Two tension springs, one on each side of a robot's rod, need a light link to the rod that swings 44° either way about a pin across it, 16 mm from the end ball. Measured from that pin, the springs' 1.25 mm hook wire lies 9 mm out and 5.7 mm to either side, and the link turns on plastic bushes 5 mm across, whose 7 mm flanges, 0.9 mm thick, lie against the rod's 8 mm neck; toward the ball, from 3 mm on, the neck is cut back to 1 mm past its axis on the springs' side. Each spring pulls with 40 N, or 68 N while a joint is fitted, and 1,200 links are needed a year for dry halls above open food.

A flat strip folded to a U does this job with little mass, so the link is laser-cut from 1 mm 304 stainless, bent and tumbled. Its cheeks stand 10.4 mm apart, which leaves the bush flanges 0.3 mm of play on each side.

Each cheek has a 5.3 mm eye in a round end of 7.6 mm. The two strips beside the hole carry 68/(2 × 1.15 × 1) = 30 MPa at most. At the other end a slot 2.4 by 1.4 mm lets the curved hook be threaded through, and the hook then pulls against the slot's outer end.

The web that joins the cheeks is only 1.8 mm wide and starts 7 mm from the pin. It lies on the ball's side, where it swings over the cut-back neck at full lean. On the other side it would strike the full 8 mm neck.

The model, in CadQuery:

```python
"""Stirrup. It straddles the rod's neck and holds two springs. The pin lies along z, the springs pull along x, and the ball lies toward +y."""

import cadquery as cq

BUSH_D = 5
STIRRUP_T, STIRRUP_GAP, STIRRUP_W, STIRRUP_EYE_D, STIRRUP_PLAY = 1, 10.4, 4, 7.6, 0.3
STIRRUP_WEB, STIRRUP_REACH = (7, 8.8), 9                    # from the pin: the web's two edges, the middle of the hook's wire
TONGUE_D, TONGUE_L, HOOK_SLOT = 4.8, 2.6, (2.4, 1.4)
SPRING_WIRE = 1.25


def stirrup_cheek():
    """An eye for the bush, and a round tongue with a slot that the spring's curved hook is threaded through."""
    end = STIRRUP_REACH + TONGUE_L - TONGUE_D / 2
    return (
        cq.Workplane("XY", origin=(0, 0, STIRRUP_GAP / 2))
        .circle(STIRRUP_EYE_D / 2).extrude(STIRRUP_T)
        .moveTo(end / 2, 0).rect(end, STIRRUP_W).extrude(STIRRUP_T)
        .moveTo(end, 0).circle(TONGUE_D / 2).extrude(STIRRUP_T)
        .moveTo(0, 0).circle((BUSH_D + STIRRUP_PLAY) / 2).cutBlind(STIRRUP_T)
        .moveTo(STIRRUP_REACH + (SPRING_WIRE - HOOK_SLOT[0]) / 2, 0).slot2D(*HOOK_SLOT).cutBlind(STIRRUP_T)
    )


STIRRUP_BEND = STIRRUP_W / 2 + STIRRUP_T / 2        # where the web's bends begin

web = (
    cq.Workplane("YZ", origin=(STIRRUP_WEB[0], 0, 0))
    .moveTo(HOOK_SLOT[1], STIRRUP_GAP / 2 + STIRRUP_T)
    .hLineTo(STIRRUP_BEND)
    .tangentArcPoint((2 * STIRRUP_T, -2 * STIRRUP_T))
    .vLineTo(-(STIRRUP_GAP / 2 - STIRRUP_T))
    .tangentArcPoint((-2 * STIRRUP_T, -2 * STIRRUP_T))
    .hLineTo(HOOK_SLOT[1])
    .vLine(STIRRUP_T)
    .hLineTo(STIRRUP_BEND)
    .tangentArcPoint((STIRRUP_T, STIRRUP_T))
    .vLineTo(STIRRUP_GAP / 2 - STIRRUP_T)
    .tangentArcPoint((-STIRRUP_T, STIRRUP_T))
    .hLineTo(HOOK_SLOT[1])
    .close()
    .extrude(STIRRUP_WEB[1] - STIRRUP_WEB[0])
)

cheek = stirrup_cheek()
result = web.union(cheek).union(cheek.mirror("XY"))
```
